Two ball bearings, 15 x 32 x 9 mm, carry a rover's wheel axle in a housing with a 32 mm bore. They stand 10 mm apart. A 10 mm sleeve on the axle, 20 mm across, is clamped between their inner rings and turns with them. The part wanted here does the same for the outer rings, which stand still.

Requirements:
1. It may touch only the outer rings, beyond 27 mm diameter; the bearings' own seals lie inside that.
2. When the rover skids round, the wheel pushes sideways along the axle with up to 240 N, and the part passes this from one ring to the other.
3. It goes into the bore by hand after the first bearing, and must not jam.
4. Sealed in, dry, no attention for life.
5. Eight a year.

The part is a plain ring that only stands in compression. I turn it from 6061-T6 bar. Steel would gain nothing, because the load is small.

The length is 10 mm, the same as the sleeve on the axle. This is the one size to hold: if this ring is the longer, clamping the inner rings squeezes the balls sideways; if it is the shorter, it lies loose between the outer rings, and one bearing takes the whole sideways push alone.

The outside is 31.9 mm, which leaves 0.1 mm in the 32 mm bore, so the ring slides in without jamming. The bore is 27 mm. That keeps it off the bearings' seals and leaves 3.5 mm all round the turning sleeve. All edges are broken by 0.5 mm, to clear burrs and the rings' corners, so the faces touch between 28 and 30.9 mm. That is 134 mm², and 240 N on it is under 2 MPa.

CAD program (CadQuery, mm):

```python
"""Outer spacer."""

import cadquery as cq

LEAD_IN = 0.5
BEARING_GAP = 10
HOUSING_BORE = 27
OUTER_SPACER_D = 31.9

# a bush with its four edges broken
result = (
    cq.Workplane("XY")
    .circle(OUTER_SPACER_D / 2)
    .circle(HOUSING_BORE / 2)
    .extrude(BEARING_GAP)
    .faces("<Z or >Z")
    .edges()
    .chamfer(LEAD_IN)
)
```
